- Steadies a crank on its pivot pin, so that the mower deck hanging from it doesn't sway.
- The crank is a 6 mm steel plate with a round end, 42 across, on the pin's axis. The deck hangs from it 195 from that axis.
- The pin is 15.96 thick and comes through the crank from outside. The hub belongs on the crank's inner face; the pin's length will follow it.
- Across a slope of 45 degrees the deck pulls each crank sideways with about 80 N at the hanging point.
- The deck has 7 of clearance to the frame on each side, and other joints use part of it.
- The crank swings 45 degrees, slowly, in wet and dust.
- Quantity: 1,000 a year.

Play on the pin is what makes the deck sway. With a 16.1 mm bore the play is 0.14 mm. On the bare 6 mm plate it would let the crank's end move 0.14 x 195 / 6 = 4.6 mm, most of the clearance. A hub 20 mm long makes the guided length 26 mm and cuts that to about 1 mm.

The side pull gives 80 x 0.195 = 16 N m, a light load over that length, so plain S235 will do. It also welds easily to the crank. The outside is 26 mm, which leaves a 5 mm wall and an 8 mm ledge on the crank's round end for the weld all round.

The hub is turned with a bore 0.6 mm small. After welding, hub and crank are reamed together, so the two bores form one straight hole. The bore is kept free of powder.

CAD program (CadQuery, mm):

```python
"""Crank hub. Keeps the rear crank square on its pin when the deck pulls sideways on a slope"""

import cadquery as cq

PIVOT_D = 16
CRANK_HUB = (26, 20)

result = (
    cq.Workplane("XY")
    .circle(CRANK_HUB[0] / 2)
    .circle((PIVOT_D + 0.1) / 2)
    .extrude(CRANK_HUB[1])
    .faces("<Z or >Z")
    .edges()
    .chamfer(0.5)
)
```
